A plastic fuel tank stands on a steel shelf at the rear of a machine that works across 50° banks. One part has to hold it down.

- Datum: two M6 threaded holes, one in each outer side of the shelf's upright rims. These sides are 472 mm apart.
- The tank's flat top is 170 mm above the holes. The tank is 452 mm wide, with edges rounded to 16 mm.
- The rims already stop the tank from sliding.
- Tank and petrol weigh about 15 kg.
- Tank height varies by a few millimetres from one moulding to the next.
- The part must not cut into the plastic, and must come off with one spanner.

120 a year; outdoors, with petrol splashes.

The rims hold the tank sideways, so only a hold-down over the top is missing. A bow of 30 × 2 mm mild steel is enough: even at three times its weight the tank pulls 440 N, or 220 N in each leg, on 47 mm² beside the bolt slot. That is 5 N/mm² of tension. Bending counts for far more: each leg pulls 27 mm outside the edge of the tank's flat top, which makes at most 220 × 27 = 5940 N mm near the corner, or about 300 N/mm² at the strap's surface. Mild steel yields at 235 N/mm², but the whole section gives way only at 235 × 30 × 2² / 4 = 7050 N mm. So the bow holds, though at three times the weight its corners may take a slight set, and the strap must then be pulled down afresh.

It is laser-cut as a straight strip and bent twice, then powder-coated. The inside radius of 12 mm keeps sharp bends away from the plastic, and the legs stand 10 mm clear of the tank's sides, so that only the top is touched.

The moulding's height varies, so the bolt holes are upright slots that allow 3 mm up or down. The fitter pulls the strap down onto the tank and then clamps it with an M6 bolt and a wide washer on each side. The legs run 16 mm past the bolts, to leave sound metal below the slots.

The part in CadQuery (millimetres):

```python
"""Tank strap, where it sits on the machine: x is the machine's right, y forward, z up.
The shelf's two threaded holes are at x = -236 and 236, y = -422, z = 698."""

import cadquery as cq

CLEAR = {3: 3.4, 4: 4.5, 6: 6.6, 8: 9, 10: 11, 12: 13.5}  # clearance holes, ISO 273 medium

SHELF_X = 236
STRAP_T, STRAP_W, STRAP_Y, STRAP_BOLT_Z = 2, 30, -422, 698
TANK_TOP = 868

x, low, top = SHELF_X + STRAP_T, STRAP_BOLT_Z - 16, TANK_TOP + STRAP_T

inside = (
    cq.Workplane("XY", origin=(0, STRAP_Y, low))
    .box(2 * SHELF_X, STRAP_W, TANK_TOP - low, centered=(True, True, False))
    .edges("|Y and >Z")
    .fillet(12)
)
slots = (
    cq.Workplane("YZ", origin=(-x, STRAP_Y, STRAP_BOLT_Z))
    .slot2D(6 + CLEAR[6], CLEAR[6], 90)
    .extrude(2 * x)
)
strap = (
    cq.Workplane("XY", origin=(0, STRAP_Y, low))
    .box(2 * x, STRAP_W, top - low, centered=(True, True, False))
    .edges("|Y and >Z")
    .fillet(12 + STRAP_T)
    .cut(inside)
    .cut(slots)  # it is pulled down onto the tank, then clamped
)

result = strap
```
